Inside a welding robot's wrist, a small servo motor lies directly behind the reducer that turns the torch. Join the two shafts. Datum: the end of the reducer's input hub; distances run back toward the motor.

- Reducer hub: Ø32, with six M3 threads on a 25.5 mm circle in its end. It stands 7 mm proud of the reducer's case, and is hollow, Ø19.
- Motor shaft: Ø8, with a 3 mm parallel key that starts 5.5 mm behind the datum and runs toward the reducer. It reaches through the datum into the hollow hub.
- The motor's mounting plate begins at 8.5 mm.
- Room round the hub: Ø64.
- Torque 1.4 N m at peak, both ways, at up to 6,500 rpm.
- The motor goes in first; the reducer is then pushed over its shaft. After that only a 3 mm hole from the side, 3.5 mm behind the datum, gives access.
- 1,500 wanted each year.

With 8.5 mm between hub and motor plate, no ordinary two-piece coupling fits. This is a flat disc of C45, Ø38, turned, then drilled and tapped, with its keyway broached. Its body is 7 mm thick behind the hub's end, so it clears the plate by 1.5 mm.

A Ø32 recess, 3 mm deep, slips over the hub and centres the disc. Six M3 screws hold it there before assembly. Their heads are sunk 3 mm, flush with the back, and 4 mm of steel stays under them.

The Ø8 bore has a keyway. At peak the key's flank carries 1.4 ÷ 0.004 = 350 N on 5.5 × 1.35 mm, or 47 MPa, which is low for steel.

An M4 set screw opposite the keyway stops the shaft from creeping. It lies in the middle of the 7 mm, 3.5 mm behind the datum, where the side hole points. The six screws are turned 30° so that it passes between two of them, with about 1 mm of steel to each counterbore.

CAD program (build123d, mm):

```python
"""Coupling between motor and reducer. z = 0 is the end of the reducer's hub; the motor lies toward -z."""

import math
from collections import namedtuple
from build123d import *

Bolts = namedtuple("Bolts", "name plane points d length grip through", defaults=[0])  # plane: the tapped face
Motor = namedtuple("Motor", "watts frame body cap cap_d pilot pcd screw flange shaft shaft_length key grams top_rpm")
Wave = namedtuple("Wave", "size od flange pcd screw body depth out out_d out_holes out_screw bore shaft hub hub_pcd end grams ratio rated peak tilt drag")


def top(z, x=0, y=0):
    return Plane((x, y, z), (1, 0, 0), (0, 0, 1))


def front(x, z=0):
    return Plane((x, 0, z), (0, 1, 0), (1, 0, 0))


def back(plane, along=0):
    """The plane that lies so far along this one's normal and faces the other way."""
    return Plane(plane.origin + plane.z_dir * along, plane.x_dir, -plane.z_dir)


def polar(radius, angle):
    return radius * math.cos(math.radians(angle)), radius * math.sin(math.radians(angle))


def ring(pcd, count, start=0):
    return tuple(polar(pcd / 2, start + 360 * k / count) for k in range(count))


def oblong(u0, u1, v0, v1, radius=0):
    return (u0, v0, radius), (u1, v0, radius), (u1, v1, radius), (u0, v1, radius)


LEAD = 0.5
PITCH = {3: 0.5, 4: 0.7, 5: 0.8, 6: 1, 8: 1.25, 10: 1.5, 12: 1.75, 16: 2, 20: 1.5, 48: 2}
CLEAR = {3: 3.4, 4: 4.5, 5: 5.5, 6: 6.6, 8: 9, 10: 11, 12: 13.5, 16: 18}
SINK = {3: 6.5, 4: 8, 5: 9.5, 6: 11, 12: 20}
PORT_PITCH = 1
WRIST_MOTOR = Motor(150, 40, 90, 20, 38, 30, 46, 4, 5, 8, 25, 3, 750, 6500)
J6_WAVE = Wave(17, 84, 7, 74, 3, 64, 28.5, 20, 54, ring(40, 8, 22.5), 3, 19, 24, 32, 25.5, 35.5, 1000, 50, 16, 34, 124, 0.14)
COUPLING_LENGTH, COUPLING_R, COUPLING_GRIP, COUPLING_TURN = 7, 19, 4, 30
COUPLING_HOLES = ring(J6_WAVE.hub_pcd, 6, COUPLING_TURN)
COUPLING_SCREW = Bolts("set screw", back(front(-COUPLING_R, -COUPLING_LENGTH / 2)), ((0, 0),), 4, 5, 0, COUPLING_R - 3)
COUPLING_SECTION = ((WRIST_MOTOR.shaft / 2, -COUPLING_LENGTH, LEAD), (COUPLING_R, -COUPLING_LENGTH, LEAD), (COUPLING_R, 3, LEAD),
                    (J6_WAVE.hub / 2, 3, LEAD), (J6_WAVE.hub / 2, 0), (WRIST_MOTOR.shaft / 2, 0))


def outline(corners, inset=0):
    """The face inside corners (u, v, radius), or inside a circle of that radius, drawn in by inset."""
    if not isinstance(corners, tuple):
        return Face(Wire.make_circle(corners - inset))
    if sum(a[0] * b[1] - a[1] * b[0] for a, b in zip(corners, corners[1:] + corners[:1])) < 0:
        corners = corners[::-1]
    spots, turns = [Vector(u, v) for u, v, _ in corners], []
    for k, (spot, (_, _, radius)) in enumerate(zip(spots, corners)):
        come, go = (spot - spots[k - 1]).normalized(), (spots[(k + 1) % len(spots)] - spot).normalized()
        half = math.atan2(come.cross(go).Z, come.dot(go)) / 2
        inward, side = Vector(0, 0, 1).cross(come + go).normalized(), math.copysign(1, half)
        room = 0.498 * min((spot - spots[k - 1]).length, (spots[(k + 1) % len(spots)] - spot).length)
        radius = min(radius, room / abs(math.tan(half)))
        spot += inward * (inset / math.cos(half))
        radius = max(radius - side * inset, 0.5) if radius else 0
        run = radius * abs(math.tan(half))
        turns.append((spot - come * run, spot + inward * (side * radius * (1 / math.cos(half) - 1)), spot + go * run))
    edges = []
    for (start, middle, end), following in zip(turns, turns[1:] + turns[:1]):
        if (end - start).length > 1e-6:
            edges.append(Edge.make_three_point_arc(start, middle, end))
        edges.append(Edge.make_line(end, following[0]))
    return Face(Wire(edges))


def prism(plane, corners, height, inset=0):
    return Solid.extrude(plane * outline(corners, inset), plane.z_dir * height)


def chamfered(section):
    """The corners of a turned section with their chamfers cut."""
    points = []
    for k, (r, z, *size) in enumerate(section):
        for other in (section[k - 1], section[(k + 1) % len(section)]) if size else ():
            part = size[0] / math.hypot(other[0] - r, other[1] - z)
            points.append((r + (other[0] - r) * part, z + (other[1] - z) * part))
        if not size:
            points.append((r, z))
    return points


def turned(section, mode=Mode.ADD):
    with BuildSketch(Plane.XZ) as half:
        Polygon(*chamfered(section), align=None)
    revolve(half.sketch, Axis.Z, mode=mode)


def drum(plane, section):
    """A body of revolution about the plane's normal, from corners (radius, height, fillet)."""
    face = Plane.XZ * outline(tuple((r, z, *(size or [0])) for r, z, *size in section))
    return plane * Solid.revolve(face, 360, Axis.Z)


def rods(plane, d, height, points=((0, 0),)):
    return [Solid.make_cylinder(d / 2, abs(height), Plane(plane.from_local_coords((u, v, min(height, 0))), plane.x_dir, plane.z_dir))
            for u, v in points]


def remove(*solids):
    add(list(solids), mode=Mode.SUBTRACT)


def holes(plane, d, depth, points=((0, 0),)):
    remove(*rods(plane, d, -depth, points))


def screw_holes(plane, d, depth, points, sunk=0):
    holes(plane, CLEAR[d], depth, points)
    if sunk:
        holes(plane, SINK[d], sunk, points)


def pitch_of(bolts):
    return PORT_PITCH if bolts.name.endswith("port") else PITCH[bolts.d]


def depths(bolts):
    """How deep a hole is tapped, and how deep it is drilled."""
    tapped = math.ceil(bolts.length - bolts.grip + 1.5 * pitch_of(bolts))
    return (bolts.through,) * 2 if bolts.through else (tapped, tapped + math.ceil(2 * pitch_of(bolts)))


def tap(*patterns):
    cutters = []
    for bolts in patterns:
        (tapped, drilled), r, core = depths(bolts), bolts.d / 2, tap_drill(bolts) / 2
        point = ((core, -tapped), (core, -drilled)) if drilled > tapped else ()
        cutters += pattern(bolts, ((0, 0), (r, 0), (r, -tapped), *point, (0, -drilled)))
    remove(*cutters)


def tap_drill(bolts):
    return round(bolts.d - pitch_of(bolts) + 0.01, 1)


def pattern(feature, section):
    return [drum(Plane(feature.plane.location * Pos(point)), section) for point in feature.points]


def keyway(motor, plane, length, play=0):
    """A parallel key of DIN 6885 width, h9, in an H9 keyway: its flanks carry the torque."""
    return prism(plane, oblong(0, motor.shaft / 2 + 0.45 * motor.key - 4 * play, play - motor.key / 2, motor.key / 2 - play), length)


with BuildPart() as hub:
    turned(COUPLING_SECTION)
    screw_holes(back(top(-COUPLING_LENGTH)), 3, COUPLING_LENGTH, COUPLING_HOLES, COUPLING_LENGTH - COUPLING_GRIP)
    remove(keyway(WRIST_MOTOR, top(0), -COUPLING_LENGTH))
    tap(COUPLING_SCREW)

result = hub.part
```
